- Drives the input shaft of a robot joint's reducer from a toothed belt.
- Belt: HTD 5M, 12 mm wide. The motor's pulley has 30 teeth, and this stage must reduce by 1.2.
- Shaft: 14 mm, with a free end 17 mm long up to its shoulder. A key 5 mm wide and 15 mm long stands 2 mm above it.
- The belt's centre line runs 8.5 mm from the shoulder. The motor's pulley already keeps the belt from wandering towards the shoulder, but not towards the free end.
- Peak torque 5.5 Nm, reversing with every move; up to 5,000 rpm.
- Must come off with hand tools when the reducer is changed.
- Clean, dry space under a cover. Two per robot, 4,000 a year.

Reducing by 1.2 from 30 teeth needs 36, which puts the tips on a 56.2 mm circle. The pulley is turned from 6061-T6 bar, and its grooves are cut on the mill. Aluminium keeps the inertia low, and the key can bear on it: 5.5 Nm at 7 mm radius is 790 N, over 2 × 15 mm of flank, or 26 MPa.

One flange is enough, because the other pulley guards the shoulder side. Mine is 2 mm thick at the free end and stands 2.5 mm above the teeth. The toothed length is 15 mm for a 12 mm belt, with 0.5 mm between belt and flange.

An M4 set screw at mid-length presses on the key and stops the pulley from creeping along the shaft. Its hole opens in the bottom of a groove, and a 10 mm screw ends well below the belt.

The model, in CadQuery:

```python
"""Pulley 36. Its flanged face, at the shaft's free end, is z = 0; the shaft's shoulder is at z = 17."""

import math
import cadquery as cq

KEYWAY_RISE = {2: 1, 3: 1.4, 5: 2.3}

# the grooves are H5M of ISO 13050
pitch = 5
cord = 0.57
depth = 2.16
root_r = 1.56
flare = 6
tip_r = 0.48
pulley_l = 17
flange_t = 2
flange_rise = 2.5

teeth = 36
bore = 14
key = 5
screw = 4  # the set screw bears on the key


def polar(radius, angle):
    return radius * math.cos(math.radians(angle)), radius * math.sin(math.radians(angle))


def outline(workplane, points):
    """A polygon; the third number rounds that corner."""
    spots = [cq.Vector(x, y) for x, y, _ in points]
    for k, spot in enumerate(spots):
        radius = points[k][2]
        back, on = (spots[k - 1] - spot).normalized(), (spots[(k + 1) % len(spots)] - spot).normalized()
        half = back.getAngle(on) / 2
        reach = radius / math.tan(half)
        start, end = spot + back * reach, spot + on * reach
        middle = spot + (back + on).normalized() * (radius / math.sin(half) - radius)
        workplane = workplane.lineTo(start.x, start.y) if k else workplane.moveTo(start.x, start.y)
        workplane = workplane.threePointArc((middle.x, middle.y), (end.x, end.y))
    return workplane.close()


def plain_bore(diameter, low, high, lead):
    r = diameter / 2
    return [(r + lead, low), (r, low + lead), (r, high - lead), (r + lead, high)]


def toothed_section(tip):
    """Each groove is a narrow vee with a round root, and its flanks are rounded into the lands."""
    slant, half_pitch = math.radians(flare), math.pi / teeth
    apex = tip - depth + root_r - root_r / math.sin(slant)
    along, across = polar((tip - apex * math.cos(half_pitch)) / math.cos(slant - half_pitch), flare)
    corner, angle = math.hypot(apex + along, across), math.degrees(math.atan2(across, apex + along))
    groove = ((corner, -angle, tip_r), (apex, 0, root_r), (corner, angle, tip_r))
    return [(*polar(r, a + 360 * k / teeth), radius) for k in range(teeth) for r, a, radius in groove]


tip = teeth * pitch / (2 * math.pi) - cord

flange = cq.Workplane("XY").circle(tip + flange_rise).extrude(flange_t)
toothed = outline(cq.Workplane("XY", origin=(0, 0, flange_t)), toothed_section(tip)).extrude(pulley_l - flange_t)

inside = (
    cq.Workplane("XZ")
    .polyline([(0, 0), *plain_bore(bore, 0, pulley_l, 0.3), (0, pulley_l)])
    .close()
    .revolve(360, (0, 0), (0, 1))
)
keyway = cq.Workplane("XY").box(bore / 2 + KEYWAY_RISE[key], key, pulley_l, centered=(False, True, False))
screw_hole = cq.Workplane("YZ", origin=(0, 0, pulley_l / 2)).circle(screw / 2).extrude(tip + 1)

result = flange.union(toothed).cut(inside).cut(keyway).cut(screw_hole)
```
